- Locks the two folding wire legs of a small grill in the standing position and is its foot on the table. One at the front and one at the back: 100,000 yearly.
- Datum: midway between the legs, on the common axis of their foot wires; x along the wires, y inward under the grill.
- Foot wires: 5.5 mm round, lying in line from x = ±78.9 out to ±195. At ±78.9 each turns inward along y and crosses under the grill.
- It must stop either wire from tilting out of line, go on and off along y by hand without tools, and not drop off when the grill is lifted.
- Load: about 50 N down onto the table.
- Wet grass, grease and grit.

A U-section pushed over both wires holds them in line and needs no fastener. I stamp it from 0.5 mm 304 strip, thin enough for the flanges to spring. At 247 mm long it covers some 45 mm of each foot wire beyond the turn.

The web leaves 5.8 mm inside, 0.3 more than the wire, so it slides on easily. The grip comes from two beads in the lower flange, 0.6 mm high and 14.5 mm in from the wires' axis. They pass the foot wires and then press on the crossing ones. A bead takes up the 0.3 play and springs the flanges a further 0.3; the die adds to that by closing each flange a degree more than drawn. The beads are 40 mm long, so the wire needn't meet them exactly. Mouth corners are rounded to 3 mm for the hand.

The model, in OpenSCAD:

```openscad
// Channel. Holds the runners of both legs in line. Its origin lies on their axis, and it opens toward +y.

$fn = 96;
eps = 0.01;

BOWL_DEPTH = 96;
BOWL_LIP = 9.4;
LID_DEPTH = 62.5;
LID_T = 0.8;
SEAT_ROOM = 0.1;
FLOOR_Z = 71;
TOP_Z = FLOOR_Z + BOWL_DEPTH + BOWL_LIP + SEAT_ROOM + LID_T + LID_DEPTH;
WIRE = 5.5;
PIVOT_X = 161;
PIVOT_Z = 109;
CHANNEL_L = 247;
CHANNEL_W = 21.5;
CHANNEL_CORNER = 3;
CHANNEL_T = 0.5;
CHANNEL_R = 2.3;  // two bends with a narrow flat between them
CHANNEL_PLAY = 0.3;  // at the web it is so much wider than the wire
// a bead in the lower flange presses each crossbar on the upper one with 22 N
BEAD_L = 40;
BEAD_W = 1.5;
BEAD_H = 0.6;
BEAD_Y = 14.5;
RUNNER_Z = CHANNEL_T + WIRE / 2;
PAST_CENTRE = 4;  // degrees past plumb at which the folded leg's crossbar has sprung over the lid's rib
REACH = (TOP_Z + WIRE / 2 - PIVOT_Z) / cos(PAST_CENTRE);  // from pivot to crossbar, which then lies on the lid
TUCK = acos((PIVOT_Z - RUNNER_Z) / REACH);  // standing, the crossbar is so far in from plumb
CROSSBAR_X = PIVOT_X - REACH * sin(TUCK);

mouth = CHANNEL_W - RUNNER_Z;
top = RUNNER_Z + CHANNEL_PLAY;
bend = CHANNEL_R + CHANNEL_T;  // outer radius

// A filled section with bends of radius r, up to y = end
module profile(r, end) {
    y = bend - RUNNER_Z;
    low = bend - RUNNER_Z;
    high = top - bend;
    hull() {
        for (z = [low, high])
            translate([y, z]) circle(r);
        translate([y, low - r]) square([end - y, high - low + 2 * r]);
    }
}

// The section of bent sheet
module section() {
    difference() {
        profile(bend, mouth + eps);
        profile(CHANNEL_R, mouth + 2 * eps);
    }
}

// The outline from above, with rounded corners at the mouth
module outline() {
    hull() {
        for (side = [-1, 1])
            translate([side * (CHANNEL_L / 2 - CHANNEL_CORNER), mouth - CHANNEL_CORNER])
                circle(CHANNEL_CORNER);
        translate([-CHANNEL_L / 2, -RUNNER_Z - eps])
            square([CHANNEL_L, CHANNEL_W - CHANNEL_CORNER + eps]);
    }
}

module channel() {
    intersection() {
        rotate([90, 0, 90])
            linear_extrude(CHANNEL_L + 2 * eps, center = true) section();
        translate([0, 0, -RUNNER_Z - eps])
            linear_extrude(top + RUNNER_Z + 2 * eps) outline();
    }
}

// The 45 degree flanks run on below the base by eps
module beads() {
    for (x = [-CROSSBAR_X, CROSSBAR_X])
        translate([x, BEAD_Y, -RUNNER_Z - eps])
            hull()
                for (side = [-1, 1])
                    translate([side * (BEAD_L - BEAD_W) / 2, 0, 0])
                        cylinder(h = BEAD_H + eps, r1 = BEAD_W / 2 + BEAD_H + eps, r2 = BEAD_W / 2);
}

difference() {
    union() {
        channel();
        translate([0, 0, CHANNEL_T]) beads();
    }
    beads();
}
```
